Behind the neck of a delivery robot, a plastic cover spans the electronics on the cabin's roof and needs two supports at its rear. Each stands on the 5 mm roof plate, where an M4 screw comes up through a 4.5 mm hole, and carries the cover on a flat seat 14.5 mm across, 133.5 mm above the plate, where another M4 screw comes down on the same axis. A computer's mounting foot lies 19 mm from that axis. Someone pushing on the cover can load each support with 40 N sideways at its top. The yearly need is 2,000.

A straight support with a screw in each end can be cut from bar. It is 6061-T6 bright bar, 10 mm in diameter, sawn, faced to 133.5 mm and tapped M4 at both ends. The bar's own surface stays as it is.

The diameter suits the 14.5 mm seat and keeps 14 mm from the computer's foot. As a cantilever the post sees 40 N × 133.5 mm = 5.3 N m at the roof. Divided by the section modulus of about 96 mm³, with the threaded hole taken off, that is 56 MPa, well below the alloy's yield of about 240 MPa.

The threads are 10 mm deep, 2.5 times their diameter, as aluminium needs more length than steel. A 0.5 mm chamfer breaks the outer edges so that the ends seat flat. Both ends are alike, so the post can't be fitted the wrong way up.

The part in FreeCAD (millimetres):

```python
"""Deck post."""

import math
import FreeCAD as App
import Part
from FreeCAD import Vector

THIN_WALL = 2.5
SHEET = 2
UP = Vector(0, 0, 1)
DOWN = Vector(0, 0, -1)
PITCH = {3: 0.5, 4: 0.7, 5: 0.8, 6: 1, 8: 1.25, 12: 1, 16: 1}
DECK_TOP = 313
TIER = 349
DECK_WELL_Z = 1150
ROOF_T = 5
ROOF_Z = DECK_TOP + 2 * TIER - SHEET
ROOF_TOP = ROOF_Z + ROOF_T
THIN_POST_D = 10


def tan(angle):
    return math.tan(math.radians(angle))


def spot(point, way=UP):
    """A place whose z axis points along way."""
    return App.Placement(Vector(*point), App.Rotation(UP, way))


def rod(d, z0, z1):
    return Part.makeCylinder(d / 2, abs(z1 - z0), Vector(0, 0, min(z0, z1)))


def turned(*corners):
    points = [Vector(x, 0, z) for x, z in corners]
    face = Part.Face(Part.makePolygon(points + points[:1]))
    return face.revolve(Vector(0, 0, 0), UP, 360)


def blind_thread(m, depth, places):
    """A tapped hole with a chamfered mouth, drilled three pitches deeper than its thread."""
    core, end = (m - PITCH[m]) / 2, depth + 3 * PITCH[m]
    hole = turned((0, 0), (m / 2 + 0.3, 0), (m / 2, -0.3), (m / 2, -depth), (core, -depth), (core, -end), (0, -end - core / tan(59)))
    return [hole.transformed(at.toMatrix()) for at in places]


d = THIN_POST_D
length = DECK_WELL_Z - THIN_WALL - ROOF_TOP
m = 4

p = rod(d, 0, length)
p = p.makeChamfer(0.5, [e for e in p.Edges if isinstance(e.Curve, Part.Circle)])
for hole in blind_thread(m, 2.5 * m, [spot((0, 0, 0), DOWN), spot((0, 0, length))]):
    p = p.cut(hole)

result = p
Part.show(result)
```
